Between the instrument door and the cable door of a switchgear cubicle a crosspiece has to close the front and hold the two uprights 540 mm apart. Heights being taken from the foot of the front, the lower door ends at 710 mm and the upper one begins at 767 mm, both flush with the uprights and wanting a 4 mm seam; behind, the 2 mm floor of the instrument box lies between 714 and 716 mm and starts 20 mm back from the front face. A person may lean on the middle of the crosspiece with 250 N, and 40 are needed a year.

The seams set the height: from 714 to 763 mm, which is 49 mm. What is left to choose is the section, and a folded channel of 2 mm S235 does two things that a flat strip cannot.

First, it is stiff. Leaning on the middle gives 250 x 540 / 4 = 33.8 N m. With legs 20 mm deep the section modulus is about 415 mm³, so the stress is about 80 MPa. A flat strip of the same sheet has 33 mm³ and would see 1000 MPa, so it would stay bent.

Second, the lower leg carries on the floor of the instrument box. It lies at the same height and ends 20 mm back, just where that floor begins, so the wiring space is closed off from the cable space below without another piece.

The blank is laser-cut and folded. The ends are cut square and welded to the uprights.

CAD program (FreeCAD, mm):

```python
"""VT middle rail."""

import FreeCAD as App
import Part
from FreeCAD import Vector

SHEET = 2
DOOR_D = 20
DOOR_GAP = 4
CUBICLE_H = 1760
DOOR_Z = (65, CUBICLE_H - 3)
CABLE_DOOR = {"zs": (DOOR_Z[0], 710)}
VT_FRONT = {"doors": {"relay door": {"xs": (-266, 266), "zs": (767, DOOR_Z[1])}}}


def block(width, zs, ys, r):
    """A block centred on x = 0, with the two long edges of its back (low y) rounded to r."""
    box = Part.makeBox(width, ys[1] - ys[0], zs[1] - zs[0], Vector(-width / 2, ys[0], zs[0]))
    back = [e for e in box.Edges if abs(e.CenterOfMass.x) < 0.01 and abs(e.CenterOfMass.y - ys[0]) < 0.01]
    return box.makeFillet(r, back)


def front_rail(width, zs, depth=DOOR_D, t=SHEET):
    """A folded channel along x: its back covers zs and its legs reach depth, bent to an inside radius t."""
    outside = block(width, zs, (0, depth), 2 * t)
    inside = block(width, (zs[0] + t, zs[1] - t), (t, depth), t)
    return outside.cut(inside)


door = VT_FRONT["doors"]["relay door"]
low = CABLE_DOOR["zs"][1] + DOOR_GAP

result = front_rail(door["xs"][1] - door["xs"][0] + 2 * DOOR_GAP, (low, door["zs"][0] - DOOR_GAP))
Part.show(result)
```
